A painting robot's turret has a large side opening for its motors and harness. This part closes it and completes the turret's smooth outside.

Datum: middle of the oval seam, X across, Y up.
- +X is to the left as one faces the cover from outside.
- Seam outline: a superellipse 408 wide and 365 high, exponent 2.25.
- At the seam the turret's skin leans inward by about 34° at +X, 12° at −X, 24° at the top and 17° at the bottom. The surface should run on without a step.
- The turret's lip is 30 wide, with M6 threads at (179, 71), (83, 157), (−80, 158), (−177, 74) and the four points opposite. A gasket, 1.25 thick when squeezed, lies between.
- Cables loop outward from the seam, up to 165 near the middle and less toward the edge.
- 20 kPa inside in a fault; solvent wiping outside.
- Removed for motor service. 400 a year.

A doubly curved shell of this size at 400 a year points to sand casting: a pattern costs little and the shape is free. A356 pours well and keeps the cover light to lift off.

The shell runs on from the turret's slopes and closes to a rounded end about 274 mm from its rim, well past the cables. Every section is smaller than the one before, so the skin itself draws without added draft. The wall is about 8 mm, and its milled end bears on the gasket all round.

In a fault 20 kPa on some 0.12 m² pushes with 2.4 kN, only 0.3 kN on each of eight M6 screws. Each screw sits in a scallop of R8 cut into the skin, where a driver reaches it straight on. Bosses of R15 inside carry the wall round the scallops and leave 10 mm under each head. Straight bosses would run for up to about 97 mm without draft and tear the sand, so these taper by 1.1°, as the scallops do, from R15 at the rim to about R17 at their far end.

CAD program (FreeCAD, mm):

```python
"""Turret cover, in the turret's frame: Z is up and Y points outward. The middle of the seam, the brief's datum, lies at (-84, 195, 622.5)."""

import math
import FreeCAD as App
import Part
from FreeCAD import Vector


def polar(r, angle):
    return r * math.cos(math.radians(angle)), r * math.sin(math.radians(angle))


def oval_point(row, angle, inset=0):
    """A point (x, z) on a section of the turret."""
    _, x0, x1, z0, z1, n = row
    c, s = (math.copysign(abs(round(v, 12)) ** (2 / n), v) for v in polar(1, angle))
    return (x0 + x1) / 2 + ((x1 - x0) / 2 - inset) * c, (z0 + z1) / 2 + ((z1 - z0) / 2 - inset) * s


CLEARANCE = {3: 3.4, 4: 4.5, 5: 5.5, 6: 6.6, 8: 9, 10: 11, 12: 13.5, 16: 17.5, 20: 22}
GASKET_GAP = 1.25
TURRET_ROWS = [(-45, -313, 198, 403, 866, 2.3), (0, -322, 205, 397, 872, 2.3), (65, -315, 190, 405, 860, 2.3), (130, -303, 160, 420, 834, 2.3),
               (195, -288, 120, 440, 805, 2.25), (280, -270, 58, 465, 769, 2.25), (365, -250, -2, 493, 735, 2.2), (430, -226, -50, 528, 704, 2.1),
               (460, -190, -88, 570, 670, 2), (470, -155, -125, 605, 635, 2)]
COVER_ROW = TURRET_ROWS[4]
TURRET_SEAM = COVER_ROW[0]
COVER_WALL, COVER_BOSS_R, COVER_GRIP = 8, 15, 10
TURRET_COVER_AT = App.Placement(Vector(0, TURRET_SEAM, 0), App.Rotation(Vector(1, 0, 0), 90))  # Z into the turret
COVER_SCREW_ANGLES = range(22, 360, 45)
SCALLOP_R = 8  # the screws of the turret cover lie in scallops
COVER_DRAFT = 1.1  # degrees, on the scallops and the bosses round them


def at_screw(shape, angle):
    """Places a shape at a screw of the cover, with X toward the rim and Z into the turret."""
    x, z = oval_point(COVER_ROW, angle, 13)
    rim_x, rim_z = oval_point(COVER_ROW, angle, -10)
    turn = App.Rotation(Vector(0, 0, 1), math.degrees(math.atan2(rim_z - z, rim_x - x)))
    return shape.transformed((TURRET_COVER_AT * App.Placement(Vector(x, z, 0), turn)).toMatrix())


def slot(length, r, z):
    """The outline round two equal circles, the first on the Z axis and the second along X."""
    up = Vector(0, 0, 1)
    return Part.Wire([
        Part.makeCircle(r, Vector(0, 0, z), up, 90, 270),
        Part.makeLine(Vector(0, -r, z), Vector(length, -r, z)),
        Part.makeCircle(r, Vector(length, 0, z), up, -90, 90),
        Part.makeLine(Vector(length, r, z), Vector(0, r, z)),
    ])


def oval(row, inset=0):
    points = []
    for k in range(16):
        x, z = oval_point(row, k * 22.5 - 90, inset)
        points.append(Vector(x, row[0], z))
    curve = Part.BSplineCurve()
    curve.interpolate(Points=points, PeriodicFlag=True)
    return Part.Wire([curve.toShape()])


def turret_shell(inset=0):
    """The egg that turret and cover share."""
    rows = [(row[0] - inset * share, *row[1:]) for row, share in zip(TURRET_ROWS, (0, 0, 0, 0, 0.2, 0.2, 0.2, 0.3, 0.7, 1))]
    return Part.makeLoft([oval(row, inset) for row in rows], True, False, False, 8)


def between(shape, y0, y1):
    """Keeps what lies between two planes across Y."""
    return shape.common(Part.makeBox(1000, y1 - y0, 1000, Vector(-500, y0, 0)))


def turret_cover_skin():
    skin = between(turret_shell(), TURRET_SEAM + GASKET_GAP, 1000)
    z0, z1 = -GASKET_GAP - COVER_GRIP, -140
    far_r = SCALLOP_R + (z0 - z1) * math.tan(math.radians(COVER_DRAFT))
    for angle in COVER_SCREW_ANGLES:
        x, z = oval_point(COVER_ROW, angle, 13)
        rim_x, rim_z = oval_point(COVER_ROW, angle, -10)
        length = math.hypot(rim_x - x, rim_z - z)
        scallop = Part.makeLoft([slot(length, SCALLOP_R, z0), slot(length, far_r, z1)], True, True)
        skin = skin.cut(at_screw(scallop, angle))
    return skin


def turret_cover_room():
    room = between(turret_shell(COVER_WALL), TURRET_SEAM - 10, 1000)
    # Each boss widens away from the rim, so that it draws from the sand
    far_r = COVER_BOSS_R + 250 * math.tan(math.radians(COVER_DRAFT))
    boss = Part.makeCone(far_r, COVER_BOSS_R, 250, Vector(0, 0, -250))
    for angle in COVER_SCREW_ANGLES:
        room = room.cut(at_screw(boss, angle))
    return room


cover = turret_cover_skin().cut(turret_cover_room())
hole = Part.makeCylinder(CLEARANCE[6] / 2, COVER_GRIP, Vector(0, 0, -GASKET_GAP - COVER_GRIP))
for angle in COVER_SCREW_ANGLES:
    cover = cover.cut(at_screw(hole, angle))

result = cover
Part.show(result)
```
